- Spreads the clamping force of a nut over the hub of a 330 mm carbon propeller that turns at up to 7,500 rpm.
- Below: a flat hub 20 mm across and 5 mm thick. It has two 3.1 mm holes, 12 mm apart, for drive pins that end 1.5 mm below its top.
- Through the middle: an M6 stud standing 9.5 mm above the hub.
- Above: an M6 lock nut, 10 mm across flats and up to 8 mm high. Its lower 5.2 mm is metal thread, and the nylon ring above that must grip the stud.
- The pins take the 0.31 N m of torque; this part only clamps.
- It must run true, and it comes off whenever a propeller is changed.
- Outdoors and in wet tunnels.
- 200 a year.

At 2 mm thick, the washer leaves 9.5 - 2 = 7.5 mm of stud. That fills the nut's 5.2 mm of metal thread and reaches about 2 mm into its nylon ring.

The nut alone would press on about 57 mm² of hub and partly over the pin holes. At 18 mm across, the washer reaches 1.4 mm beyond those holes and bears on about 209 mm², while staying inside the hub's edge.

The top is flat for 12 mm, enough for the nut's 11.5 mm corners. From there it slopes to a 1.2 mm rim, which takes off metal where the nut doesn't press. The bore is 6.2 mm, a close fit on the stud, so the washer can't sit far off centre.

It is turned from 6061 bar, which keeps bore and rim concentric and stands the wet without a coating.

The part in CadQuery (millimetres):

```python
"""Propeller washer."""

import cadquery as cq

WASHER_D, WASHER_T, WASHER_BORE, WASHER_RIM, WASHER_TOP_D = 18, 2, 6.2, 1.2, 12

result = (
    cq.Workplane("XZ")
    .polyline([
        (WASHER_BORE / 2, 0),
        (WASHER_D / 2, 0),
        (WASHER_D / 2, WASHER_RIM),
        (WASHER_TOP_D / 2, WASHER_T),
        (WASHER_BORE / 2, WASHER_T),
    ])
    .close()
    .revolve(360, (0, 0, 0), (0, 1, 0))
)
```
